A small gearmotor that aims the nozzle stands out in the open and needs an enclosure, proof against jets of water and knocks. 40 a year.

The motor's flange has a 74 mm shoulder; call its face zero. From there a spigot of 69.9 mm runs to 9 mm, tapers to 67.9 at 11 mm, and goes on to 19 mm. An O-ring sits in it at 14.5 to 17 mm. Two M4 threads enter the spigot from opposite sides at 5 mm. The motor is 36 mm across, with a front plate 56 mm over its corners, and ends at 148 mm; its leads turn there. They leave sideways through an M12 × 1.5 cable gland with a 19 mm seat, 40 mm from zero, in line with one of the M4 screws. The motor takes 45 W and must lose its heat through your part. Flames may be near.

Heat and a sealed cable entry decide the wall. I bore the can from 6061 bar, since aluminium carries the motor's heat outward and needs no weld or separate lid.

It is 74 mm across, flush with the flange, and bored to 60 mm. The 7 mm wall looks heavy, but the gland's seat is cut 1 mm into it and the M12 × 1.5 thread then has 6 mm, or four turns.

At the mouth the bore is 70 mm for 9.5 mm, then narrows over 2.5 mm to 68. The two 4.5 mm screw holes lie in the wide part, so the O-ring never passes over their edges, and the taper squeezes it gently.

The bore is 164 mm deep, which leaves 16 mm behind the motor for its leads. The closed end is domed with a 24 mm radius, so water runs off and hoses do not catch. The flat-bottomed bore stops where the dome begins; 19 mm deeper it would break through.

The model, in build123d:

```python
"""Motor can."""

from math import cos, radians, sin
from typing import NamedTuple
from build123d import *

class Round(NamedTuple):
    """A turned form from z = 0 up. Steps are (diameter, length) or, for a cone, (diameter, length, end diameter);
    a bore step of diameter 0 is solid. Grooves and, in the bore, recesses are (diameter, from z, width), radii (diameter, z, radius).
    Reliefs are recesses with sloped flanks, which an O-ring slides over: (diameter, bore, middle z, width of the floor)."""
    outside: list
    bore: list = []
    grooves: list = []
    radii: list = []
    edge: float = 0.5
    recesses: list = []
    reliefs: list = []


def polar(r, angle):
    return r * cos(radians(angle)), r * sin(radians(angle))


CLEAR = {3: 3.4, 4: 4.5, 5: 5.5, 6: 6.6, 8: 9, 10: 11, 12: 13.5, 16: 18, 20: 20.5}
GLAND_PITCH = 1.5
SEAL_RAMP = 2.5  # an O-ring is led in over this length, 1 a side: 22 degrees
CAN_BORE = 68
CAN_MOUTH = 70
CAN = Round([(74, 190)], [(CAN_MOUTH, 9.5), (CAN_MOUTH, SEAL_RAMP, CAN_BORE), (CAN_BORE, 9), (60, 143), (0, 26)], radii=[(74, 190, 24)])
CAN_SCREW_Z, CAN_GLAND_Z, CAN_FLAT, CAN_SEAT = 5, 40, 36, 19
UP, DOWN = (Align.CENTER, Align.CENTER, Align.MIN), (Align.CENTER, Align.CENTER, Align.MAX)


def length(form):
    return sum(step[1] for step in form.outside)


def chain(steps):
    """The corners (radius, z) of a row of steps."""
    points, z = [], 0
    for d, long, *cone in steps:
        points += [(d / 2, z), ((cone[0] if cone else d) / 2, z + long)]
        z = round(z + long, 4)
    points = [(round(r, 4), round(z, 4)) for r, z in points]
    return [p for k, p in enumerate(points) if k == 0 or p != points[k - 1]]


def half_section(form):
    """The sketch of a turned form, with its lead-in chamfers and radii."""
    inner = chain(form.bore or [(0, length(form))])
    solid = [k for k, (r, z) in enumerate(inner) if r == 0]
    points = chain(form.outside) + inner[:solid[0] + 1][::-1] if solid and solid[0] else chain(form.outside) + inner[::-1]
    if solid and solid[0]:
        points.insert(len(chain(form.outside)), (0, length(form)))
    rounded = {(d / 2, z): r for d, z, r in form.radii}
    corners = []
    for a, b, c in zip(points[-1:] + points, points, points[1:] + points[:1]):
        u, v = Vector(b) - Vector(a), Vector(c) - Vector(b)
        if b[0] > 0 and b not in rounded and u.cross(v).Z > 0 and abs(u.dot(v)) < 1e-6 and min(u.length, v.length) > 2.4 * form.edge > 0:
            corners.append(b)
    with BuildSketch() as section:
        Polygon(*points, align=None)
        near = lambda p: section.vertices().sort_by_distance(p)[0]
        if corners:
            chamfer([near(p) for p in corners], form.edge)
        for p, r in rounded.items():
            fillet(near(p), r)
    return section.sketch


def turned(form):
    revolve(Plane.XZ * half_section(form), Axis.Z)
    for d, z, width in form.grooves:
        with BuildSketch() as groove:
            with Locations((d / 2, z)):
                Rectangle(100, width, align=(Align.MIN, Align.MIN))
        revolve(Plane.XZ * groove.sketch, Axis.Z, mode=Mode.SUBTRACT)
    for d, z, width in form.recesses:
        rod(d, z, z + width, mode=Mode.SUBTRACT)
    for d, bore, z, width in form.reliefs:
        flank = [(bore / 2 - 1, width / 2 + SEAL_RAMP), (bore / 2, width / 2 + SEAL_RAMP), (d / 2, width / 2)]
        revolve(Plane.XZ * outline([(r, z - h) for r, h in flank] + [(r, z + h) for r, h in flank[::-1]]), Axis.Z, mode=Mode.SUBTRACT)


def radial(r, z, angle):
    """A place on a round face, looking outward."""
    return Plane((*polar(r, angle), z), (0, 0, 1), (*polar(1, angle), 0)).location


def drilled(places, d, depth, point=False):
    with Locations(*places):
        Cylinder(d / 2, depth, align=DOWN, mode=Mode.SUBTRACT)
        if point:
            with Locations((0, 0, -depth)):
                Cone(0, d / 2, 0.3 * d, align=DOWN, mode=Mode.SUBTRACT)


def threaded(places, size, depth, pitch=None):
    """Threads right through a wall; coarse unless a pitch is given."""
    drilled(places, size, depth)


def rod(d, z0, z1, at=(0, 0), mode=Mode.ADD):
    with Locations((*at, z0)):
        Cylinder(d / 2, z1 - z0, align=UP, mode=mode)


def outline(points, r=0):
    with BuildSketch() as shape:
        turning = sum(a[0] * b[1] - a[1] * b[0] for a, b in zip(points, points[1:] + points[:1]))
        Polygon(*(points if turning > 0 else points[::-1]), align=None)
        if r:
            fillet(shape.vertices(), r)
    return shape.sketch


with BuildPart() as piece:
    turned(CAN)
    drilled([radial(37, CAN_SCREW_Z, a) for a in (90, 270)], CLEAR[4], 4)
    drilled([radial(CAN_FLAT + 2, CAN_GLAND_Z, 270)], CAN_SEAT, 2)
    threaded([radial(CAN_FLAT, CAN_GLAND_Z, 270)], 12, 7, GLAND_PITCH)

result = piece.part
```
